- Turns a quadcopter's rotor shaft from a motor that lies at right angles to it, at one fifth of the motor's speed.
- Datum: shaft axis at the pod's underside; z up; mm.
- Pinion: nylon, 9 teeth, module 0.3, 20°, profile shift 0.35. Its axis is radial at z 5.2; it spans radius 5.0 to 8.6, 3.46 across its tips.
- Shaft: knurl 1.6 across; a collar 2.6 across stops the gear at z 9.13.
- Lower bush: top face z 4.05, carries the gear at rest. The shaft floats 0.2 in all.
- Room: 7.4 radius.
- Torque 3 mN m rated, 5 peak; up to 8,900 rpm.
- No lubrication after assembly.
- Annual quantity 800,000.

With nine teeth on the pinion, a ratio of five needs 45 here. They face down onto the pinion between radius 6.4 and 7.1 mm, just inside the room.

The load is small: 5 mN m at 6.75 mm radius is 0.74 N on the teeth. Moulded acetal carries it and runs well against nylon without oil. Teeth and bore can lie in the same half of the mould, which keeps them true to each other.

A web 0.9 mm thick carries the teeth, lightened by six 2 mm holes. The 3.6 mm hub is nearly 5 mm long, for a firm press on the knurl; its bore is 0.04 mm under size, with a lead-in at the top.

The hub's length also sets the mesh. Its foot stands 0.13 mm above the bush when the gear is at its drawn height, so the gear can settle by that much before the bush stops it. The tips then still clear the pinion's roots.

The model, in build123d:

```python
"""Crown gear."""

import math
from build123d import *

DRAFT = 0.7
TIGHT = 0.04
SLOPE = math.tan(math.radians(DRAFT))
MOTOR_Z = 5.2
CROWN_TEETH = 45
CROWN_TIP, CROWN_ROOT, CROWN_WEB = MOTOR_Z + 1.2, MOTOR_Z + 1.9, 0.9
CROWN_FLANKS = [(6.4, 0.07, 0.23), (7.1, 0.06, 0.39)]  # radius, half a tooth at its tip and at its root
GEAR_HUB_D, GEAR_HOLE_D, GEAR_HOLE_R, END_PLAY = 3.6, 2, 4.1, (0.13, 0.07)
COLLAR_T = 0.6
SHAFT_WIRE = 1.6
BUSH_L = 2
BUSH_Z = (2.05, 9.8)
COLLAR_TOP = BUSH_Z[1] - END_PLAY[1]
GEAR_TOP = COLLAR_TOP - COLLAR_T
DOWN = (Align.CENTER, Align.CENTER, Align.MAX)


def post(at, d, root_z, free_z):
    """A round boss or core pin, d across at its free end."""
    high = abs(free_z - root_z)
    return Solid.make_cone(d / 2 + SLOPE * high, d / 2, high, Plane((*at, root_z), z_dir=(0, 0, free_z - root_z)))


def bore(at, d, z0, z1):
    return Solid.make_cylinder(d / 2, abs(z1 - z0), Plane((*at, min(z0, z1))))


bottom, top = BUSH_Z[0] + BUSH_L + END_PLAY[0], GEAR_TOP
tooth = Solid.make_loft([Wire.make_polygon([(r, -tip, CROWN_TIP), (r, tip, CROWN_TIP), (r, root, CROWN_ROOT), (r, -root, CROWN_ROOT)]) for r, tip, root in CROWN_FLANKS], ruled=True)
with BuildPart() as part:
    with BuildSketch(Plane.XY.offset(CROWN_ROOT)):
        Circle(CROWN_FLANKS[1][0] + 0.03)
        with PolarLocations(GEAR_HOLE_R, 6):
            Circle(GEAR_HOLE_D / 2, mode=Mode.SUBTRACT)
    extrude(amount=CROWN_WEB)
    with PolarLocations(0, CROWN_TEETH):
        add(tooth)
    add([post((0, 0), GEAR_HUB_D, CROWN_ROOT + CROWN_WEB / 2, top), post((0, 0), GEAR_HUB_D, CROWN_ROOT + CROWN_WEB / 2, bottom)])
    add(bore((0, 0), SHAFT_WIRE - TIGHT, 0, top), mode=Mode.SUBTRACT)
    with Locations((0, 0, top)):
        Cone(SHAFT_WIRE / 2 - 0.1, SHAFT_WIRE / 2 + 0.2, 0.3, align=DOWN, mode=Mode.SUBTRACT)

result = part.part
```
